- Fixed, overhung axle on which one wheel of a small tracked robot turns.
- Measured outward in mm from the flat face that it stands on.
- Root: held by an M4 screw from behind, which enters 6 to 6.7 deep. The face is aluminium with a 4.2 to 4.3 hole.
- Two flanged ball bearings, 4 bore, 2.5 wide. Their inner rings are 5 across; the first begins at 15.4 and the second ends at 36.6.
- The wheel needs a little end play, and is kept on by an M2 x 5 screw with a 5 mm head.
- Bearings must slide on by hand.
- Load: up to 22 N across the axle at 26.
- Dusty indoor floors, and no maintenance.
- 20,000 a year.

A stepped round part with a thread in each end is bar-lathe work. Stainless 303 cuts freely and needs no plating, which would change the bearing fit.

The root is 8 mm across. Its chamfered face tips about a 3.7 mm radius, so 22 N at 26 mm needs 572 / 3.7 = 155 N of clamping, which an M4 screw gives easily. Its thread is 8.5 mm deep.

The body ends in a step 5 mm across and 0.5 mm long, at 15.4 mm. This touches only the first bearing's inner ring, so the shield and outer ring turn free. Beyond it the journal is 3.98 mm, a sliding fit in the bearings. At the step the load bends it by 22 × 10.6 = 233 N mm, or 38 MPa.

The axle is 37 mm long and so ends 0.4 mm past the second bearing. The end screw tightens on the axle, not on the bearings, and that 0.4 mm is the wheel's end play.

The part in CadQuery (millimetres):

```python
"""Axle. Its root lies on z = 0."""

import cadquery as cq

T = 2  # all plates, arms and discs
EDGE = 0.3  # chamfer of turned ends and shoulders
PLATE_OUT = 79
THRUST_T = 0.5
ARM_IN = PLATE_OUT + THRUST_T
ARM_OUT = ARM_IN + T
TRACK_Y = 107.5
WHEEL_GAP = 16
WHEEL_IN, WHEEL_OUT = TRACK_Y - WHEEL_GAP / 2 - T, TRACK_Y + WHEEL_GAP / 2 + T
BEARING_FLANGE = 0.6
BEARING_RING = 5
AXLE_D, AXLE_JOURNAL, AXLE_STEP, WHEEL_PLAY = 8, 3.98, 0.5, 0.4
AXLE_BODY = WHEEL_IN - BEARING_FLANGE - ARM_OUT
AXLE_L = WHEEL_OUT + BEARING_FLANGE + WHEEL_PLAY - ARM_OUT
AXLE_ROOT_TAP, AXLE_END_TAP = (4, 0.7, 8.5, 11), (2, 0.4, 6, 7.5)  # thread, pitch, its depth, depth drilled

axle = cq.Workplane("XY").circle(AXLE_D / 2).extrude(AXLE_BODY - AXLE_STEP).edges("%CIRCLE").chamfer(EDGE)
axle = axle.union(cq.Workplane("XY").circle(BEARING_RING / 2).extrude(AXLE_BODY))  # bears on the inner ring only
axle = axle.union(cq.Workplane("XY").circle(AXLE_JOURNAL / 2).extrude(AXLE_L))  # seat of two MF74ZZ bearings
axle = axle.faces(">Z").edges().chamfer(EDGE)
for end, (d, pitch, tapped, drilled) in (("<Z", AXLE_ROOT_TAP), (">Z", AXLE_END_TAP)):
    axle = axle.faces(end).workplane(origin=(0, 0, 0)).hole(d, tapped)
    axle = axle.faces(end).workplane(origin=(0, 0, 0)).hole(d - pitch, drilled)

result = axle
```
